Background: a 68 kg spraying drone stands on two bent-tube skids. This part joins the top of one leg to the underside of a side beam.

From the centre of its seat on the beam:
- The beam is 30 mm wide. It takes four M4 screws from below, at 9 mm to each side and 22 mm fore and aft.
- The leg is an aluminium tube, 26 mm outside, that comes up square to the seat on its centre. It is straight down to 74 mm below the beam, where a bend starts. It may be drilled.
- A hard landing pushes 335 N up at the foot, 121 mm outboard of the leg's top and 47 mm further from mid-aircraft.
- Mechanics must be able to change a bent skid with hand tools.
- Mud, fertiliser and wash water get everywhere.
- 1,600 a year.

The landing load tries to bend the leg out of its mount with 335 N x 0.130 m = 44 N m, so the tube needs a deep socket rather than a clip. I mill one from a block of 6061-T6, 40 mm high in all: a 5 mm flange and a socket 35 mm deep, bored to 26.2 mm. It ends well above the tube's bend. The flange closes the socket's top, so the tube pushes straight on it and not on a bolt.

One M4 bolt across the socket, 24 mm below the beam, keeps the leg from dropping out or turning. Flats 30 mm apart on the 34 mm round boss seat its head and nut.

The flange is 30 x 56 mm, as wide as the beam. Under that moment the farthest screw pulls about 1 kN, which M4 stainless bears.

CAD program (build123d, mm):

```python
"""Leg mount, drawn upside down: its seat on the beam is centred on the origin, and z points down from the beam."""

import functools
from build123d import *

BEAM_W = 30
SKID_D = 26
MOUNT_FLANGE, MOUNT_D, MOUNT_H, MOUNT_SCREWS, MOUNT_BOLT = (BEAM_W, 56, 5), 34, 40, (18, 44), 24
CLEAR = {3: 3.4, 4: 4.5, 5: 5.5, 6: 6.6}
DOWN = (Align.CENTER, Align.CENTER, Align.MAX)
cache = functools.cache


def aim(point, way):
    """A place whose z points along way."""
    return Plane(origin=point, z_dir=way).location


def bore(d, depth):
    Cylinder(d / 2, depth, align=DOWN, mode=Mode.SUBTRACT)


MOUNT_FLAT = BEAM_W / 2


@cache
def make_leg_mount():
    with BuildPart() as mount:
        with BuildSketch():
            RectangleRounded(*MOUNT_FLANGE[:2], 5)
            with GridLocations(*MOUNT_SCREWS, 2, 2):
                Circle(CLEAR[4] / 2, mode=Mode.SUBTRACT)
        extrude(amount=MOUNT_FLANGE[2])
        with BuildSketch(Plane.XY.offset(MOUNT_FLANGE[2])):
            Circle(MOUNT_D / 2)
            Rectangle(2 * MOUNT_FLAT, MOUNT_D, mode=Mode.INTERSECT)  # flats for the bolt's head and nut
            Circle(SKID_D / 2 + 0.1, mode=Mode.SUBTRACT)
        extrude(amount=MOUNT_H - MOUNT_FLANGE[2])
        with Locations(aim((MOUNT_D, 0, MOUNT_BOLT), (1, 0, 0))):
            bore(CLEAR[4], 2 * MOUNT_D)
    return mount.part


result = make_leg_mount()
```
